Each arm of a bench robot is bolted to a mount between two frame plates. Datum: the arm's axis on the mount's outer face; u runs along the frame plates, v across them.

The frame plates' inner faces are at v = ±71. Each has 6.6 mm holes at u = −52, 0 and 52, and takes 6 mm dowels at u = ±26, all 7.5 mm below the outer face.

The arm's base has a 40 mm pilot, 4 mm long, six M8 screws on a 72 mm circle from 0°, and a 6 mm dowel hole at 90° on that circle. Its cables pass through the middle, and it is earthed through the mount. A plastic collar on the outer face takes 2.9 mm tapping screws from below, every 90° from 45° on a 130 mm circle. A cable tab on the inner face has M2 screws at u = ±3.2, v = −25.

Worst load: 180 Nm of bending. Make 300 a year.

The arm's angle depends on this piece, since both edges and the outer face locate something. I therefore mill it on all sides from 6061-T6 plate, drill, ream and tap it, and leave it bare: the arm is earthed through it, and an anodised film would insulate.

It measures 136 × 142 × 15 mm. The thickness puts the edge holes in the middle and leaves 4.5 mm of metal on either side of a 6 mm dowel. It also gives the M8 threads 12 turns. Under 180 Nm the hardest-pulled of the six screws takes 2 × 180 / (6 × 0.036) = 1.7 kN.

Bending in the plane of the frame plates goes through the edge dowels, 52 mm apart: 90 Nm an edge makes 1.7 kN each, or 61 MPa of shear in the pin. The M6 edge screws only clamp.

The 40 mm bore centres the arm and passes its cables. The collar's screws get 3.4 mm clearance holes, and the tab gets two M2 threads.

CAD program (CadQuery, mm):

```python
"""Shoulder plate. x is u and y is v; z = 0 is the inner face, and the brief's datum lies on the outer face, at z = 15."""

import cadquery as cq

PITCH = {2: 0.4, 6: 1}
CLEARANCE = {3: 3.4}
LEAD_IN = 0.5
TAB_SCREWS = [(-6, -3.2), (-6, 3.2)]
BASE_PILOT = (40, 4)
BASE_BOLT = 8
BASE_BOLT_R = 36
BASE_DOWEL = 6
BASE_TAB_R = 19  # the harness is tied this far from the axis, behind the shoulder plate
COLLAR_BOLT_R = 65
FRAME_W = 142  # between the frame plates
SHOULDER_PLATE = (136, 15)
SHOULDER_SCREWS = (-52, 0, 52)
SHOULDER_DOWELS = (-26, 26)
DOWN = (0, 0, -1)
UP = (0, 0, 1)


def bore(at, along, mouth, mouth_depth, d, depth):
    """A blind hole of diameter mouth over a drilled one of diameter d, with the drill's point."""
    cutter = (
        cq.Workplane("XZ")
        .polyline([
            (0, 0),
            (mouth / 2, 0),
            (mouth / 2, mouth_depth),
            (d / 2, mouth_depth),
            (d / 2, depth),
            (0, depth + 0.6 * d / 2),
        ])
        .close()
        .revolve(360, (0, 0, 0), (0, 1, 0))
    )
    return cutter.val().moved(cq.Plane(origin=at, normal=along).location)


def tapped(at, along, m, depth):
    """The drill goes three pitches deeper than the thread."""
    return bore(at, along, m, depth, m - PITCH[m], depth + 3 * PITCH[m])


def reamed(at, along, d, depth, spare=1):
    """The drill goes spare deeper than the reamer."""
    return bore(at, along, d, depth, d - 0.2, depth + spare)


def edge_holes(t, screws, dowels):
    """For the frame plates, in both edges of a plate of thickness t."""
    return [
        *(tapped((u, s * FRAME_W / 2, t / 2), (0, -s, 0), 6, 14) for s in (1, -1) for u in screws),
        *(reamed((u, s * FRAME_W / 2, t / 2), (0, -s, 0), BASE_DOWEL, 9) for s in (1, -1) for u in dowels),
    ]


width, t = SHOULDER_PLATE

# Stands between the frame plates.
result = (
    cq.Workplane("XY")
    .box(width, FRAME_W, t, centered=(True, True, False))
    .faces(">Z").workplane(origin=(0, 0, t))
    .hole(BASE_PILOT[0])
    .faces(">Z").edges("%CIRCLE").chamfer(LEAD_IN)
    .faces(">Z").workplane(origin=(0, 0, t))
    .polarArray(BASE_BOLT_R, 0, 360, 6)
    .hole(BASE_BOLT)
    .faces(">Z").workplane(origin=(0, 0, t))
    .polarArray(COLLAR_BOLT_R, 45, 360, 4)
    .hole(CLEARANCE[3])
)

blind_holes = [
    reamed((0, BASE_BOLT_R, t), DOWN, BASE_DOWEL, 9),
    *(tapped((y, x - BASE_TAB_R, 0), UP, 2, 6) for x, y in TAB_SCREWS),
    *edge_holes(t, SHOULDER_SCREWS, SHOULDER_DOWELS),
]
for hole in blind_holes:
    result = result.cut(cq.Workplane(obj=hole))
```
